A 4 mm round inductive switch stands upright beside a gripper's barrel and has to be held at a height that the fitter sets. The barrel has a radius of 32 mm, a collar above it overhangs to 38 mm, and the switch's axis lies 35 mm from the gripper's axis, passing up into a hole in the collar; nothing may stick out past the collar. The corner between barrel and collar has a radius of 0.4 mm. The robot moves quickly, the temperature reaches 90 °C, and 1,600 are wanted each year.

The room is a ring 6 mm wide under the collar, so the bracket is a piece of that ring, 5 mm high and 14.5 mm long, with 0.1 mm clear of the barrel and 0.1 mm inside the collar's rim.

A 4.1 mm bore lets the switch slide to its height. Toward the barrel and the outside only 0.85 mm of wall is left, too little for a thread. The clamp screw, an M3 set screw, therefore comes from the end of the piece, where it has almost 3 mm of thread.

On the other side of the bore one M2.5 screw goes up into the collar, 11° round from the switch on the same 35 mm radius. The curved back lies along the barrel and stops the bracket from turning inward after about 1°. Outward, the way the screw turns it when tightened, the 0.1 mm of clearance and as much again round the screw in its 2.7 mm hole would allow about 3° and put the bracket's end almost 0.6 mm past the collar. The switch is therefore put up into the collar's hole and clamped before this screw is tightened, and keeps the bracket in line.

It is 6061-T6, milled from square bar in two set-ups, with the clamp thread tapped in a jig, then anodised black.

The part in CadQuery (millimetres):

```python
"""Sensor bracket. Its origin is on the switch's axis, on the face that lies against the collar."""

import math
import cadquery as cq

EDGE = 0.3  # chamfer round the face against the collar; clears the radius in the corner there
BODY_D = 76
BARREL_D = 64
SENSOR_R = 35
SWITCH_D = 4.1
BRACKET_H, BRACKET_GAP, BRACKET_BACK, BRACKET_FRONT = 5, 0.1, 5, 9.5
BRACKET_SCREW_ANGLE, BRACKET_HOLE_D = 11, 2.7
CLAMP_SCREW_D = 3  # set screw to ISO 4026


def polar(r, angle):
    return r * math.cos(math.radians(angle)), r * math.sin(math.radians(angle))


def bracket_sketch():
    """A piece of the ring under the collar, about the switch's axis; its hollow side lies along the barrel."""
    outer = BODY_D / 2 - BRACKET_GAP
    inner = BARREL_D / 2 + BRACKET_GAP

    def on_ring(r, y):
        return math.sqrt(r**2 - y**2) - SENSOR_R, y

    return (
        cq.Workplane("XY")
        .moveTo(*on_ring(outer, -BRACKET_BACK))
        .threePointArc(on_ring(outer, 0), on_ring(outer, BRACKET_FRONT))
        .lineTo(*on_ring(inner, BRACKET_FRONT))
        .threePointArc(on_ring(inner, 0), on_ring(inner, -BRACKET_BACK))
        .close()
    )


screw_x, screw_y = polar(SENSOR_R, BRACKET_SCREW_ANGLE)
BRACKET_SCREW_AT = (screw_x - SENSOR_R, screw_y)
CLAMP_AT = (0, -BRACKET_BACK, -BRACKET_H / 2)

clamp_hole = cq.Workplane("XZ", origin=CLAMP_AT).circle(CLAMP_SCREW_D / 2).extrude(-BRACKET_BACK)

bracket = (
    bracket_sketch()
    .extrude(-BRACKET_H)
    .faces(">Z")
    .edges()
    .chamfer(EDGE)
    .faces(">Z")
    .workplane(origin=(0, 0, 0))
    .hole(SWITCH_D)
    .pushPoints([BRACKET_SCREW_AT])
    .hole(BRACKET_HOLE_D)
    .cut(clamp_hole)
)

result = bracket
```
